A micro motor needs the small gear on its shaft that drives the gearbox. Stations run from the gearbox's mounting face toward the motor.
- Shaft: 1.0 mm, plain and hardened, ending at 6.6. It enters from the motor side and floats 0.1 mm each way.
- Driven wheel: 36 teeth, module 0.15, 20 degrees, shift -0.43, at 3.606 mm centres. Reduction 3:1. It stands from 7.2 to 8.0 and can move 0.25 mm forward and 0.05 mm back.
- In front: a plate that ends at 6.0. Behind: the motor's nose at 8.2.
- 31,900 rpm, both ways; 2.9 mN m at stall.
- The maker's gear hobs stop at module 0.3.
- 500,000 a year, never removed.

With 36 teeth on the wheel, 3:1 asks for 12 here. They are too fine to hob in this shop, so the pinion is a metal injection moulding in 16MnCr5.

A press of 0.02 mm holds it: the bore is 0.98 mm on the 1.0 mm shaft. A key or flat would have to come out of a wall that is only 0.285 mm thick under the roots, even with a shift of +0.45. For the same reason the steel is left unhardened, since a hard, thin ring could split on the shaft. The teeth carry only 2.9 mN m / 0.9 mm = 3.2 N at stall.

The teeth are 1.4 mm wide, from 6.6 to 8.0. As shaft and wheel float, at least 0.65 of the wheel's 0.8 mm stays in mesh. A 0.05 mm chamfer at the rear leads the shaft in.

The part in build123d (millimetres):

```python
"""Motor pinion. z = 0 is its front face, at station 6.6; Z points toward the motor."""

from math import acos, asin, cos, degrees, hypot, pi, radians, sin, sqrt, tan
from build123d import *

PLATE_T = 0.8
BUSH_HEAD_T = 0.15
LEAD_IN = 0.1
END_PLAY = 0.05  # each way, of the output shaft and the two slow clusters
GEAR_SEAT_BORE = 2.5
JOURNAL_BORE = 1.3
MODULE, PRESSURE_ANGLE, BACKLASH = 0.15, 20, 0.01
ROOT_FILLET = MODULE / 3
ROTOR_BORE = 0.98
PIN_BORE = 0.62
THRUST_HUB_D = 2.6
GEARS = {
    "Motor pinion": dict(rings=[(12, 0.45, 2.21, 1.55, 1.4)], bore=ROTOR_BORE, hub=0, z=6.6),
    "First cluster": dict(rings=[(10, 0.35, 1.88, 1.22, 3.65), (36, -0.43, 5.6, 4.94, 0.8)], bore=PIN_BORE, hub=0.15, z=3.55),
    "Second cluster": dict(rings=[(14, 0.5, 2.53, 1.9, 1.3), (37, 0.22, 5.93, 5.27, 0.8)], bore=JOURNAL_BORE, hub=0, z=2.9),
    "Third cluster": dict(rings=[(10, 0.35, 1.88, 1.22, 2.1), (34, -0.48, 5.25, 4.62, 0.95)], bore=PIN_BORE, hub=0, z=PLATE_T + END_PLAY),
    "Output gear": dict(rings=[(37, 0.22, 5.93, 5.27, 1.8)], bore=GEAR_SEAT_BORE, hub=0, z=PLATE_T + BUSH_HEAD_T + END_PLAY),
}
UP = (Align.CENTER, Align.CENTER, Align.MIN)


def polar(r, angle):
    return r * cos(radians(angle)), r * sin(radians(angle))


def tooth_outline(teeth, shift, tip_d, root_d):
    """Involute teeth with rounded roots, the first on +X."""
    alpha, pitch_r, tip_r = radians(PRESSURE_ANGLE), MODULE * teeth / 2, tip_d / 2
    base_r, root_r = pitch_r * cos(alpha), root_d / 2
    thickness = MODULE * (pi / 2 + 2 * shift * tan(alpha)) - BACKLASH

    def half_angle(r):
        roll = acos(min(base_r / r, 1))
        return degrees(thickness / 2 / pitch_r + tan(alpha) - alpha - tan(roll) + roll)

    # the fillet meets the involute, or the radial flank under the base circle
    centre_r = root_r + ROOT_FILLET
    if centre_r > hypot(base_r, ROOT_FILLET):
        blend_r = hypot(base_r, sqrt(centre_r ** 2 - base_r ** 2) - ROOT_FILLET)
        root = half_angle(centre_r) + degrees(ROOT_FILLET / base_r)
    else:
        blend_r = sqrt(centre_r ** 2 - ROOT_FILLET ** 2)
        root = half_angle(base_r) + degrees(asin(ROOT_FILLET / centre_r))
    foot_r = max(base_r, blend_r)
    radii = [foot_r + (tip_r - foot_r) * (k / 4) ** 1.5 for k in range(5)]
    with BuildSketch() as outline:
        with BuildLine():
            for k in range(teeth):
                middle = 360 / teeth * k
                for side in (-1, 1):
                    flank = middle + side * half_angle(foot_r)
                    Spline(*[polar(r, middle + side * half_angle(r)) for r in radii])
                    if blend_r < foot_r:
                        Line(polar(blend_r, flank), polar(foot_r, flank))
                    RadiusArc(polar(blend_r, flank), polar(root_r, middle + side * root), side * ROOT_FILLET)
                CenterArc((0, 0), tip_r, middle - half_angle(tip_r), 2 * half_angle(tip_r))
                CenterArc((0, 0), root_r, middle + root, 360 / teeth - 2 * root)
        make_face()
    return outline.sketch


stock = 0
name = "Motor pinion"
stock = stock
lead_in = LEAD_IN / 2
mouth = -1

gear, z = GEARS[name], 0
with BuildPart() as part:
    for *teeth, width in gear["rings"]:
        extrude(Pos(0, 0, z) * tooth_outline(*teeth), amount=width, dir=(0, 0, 1))
        z += width
    if gear["hub"]:
        with Locations((0, 0, z)):
            Cylinder(THRUST_HUB_D / 2, gear["hub"], align=UP)
    Hole((gear["bore"] - stock) / 2)
    chamfer(part.faces().sort_by(Axis.Z)[mouth].inner_wires()[0].edges(), lead_in + stock / 2)

result = part.part
```
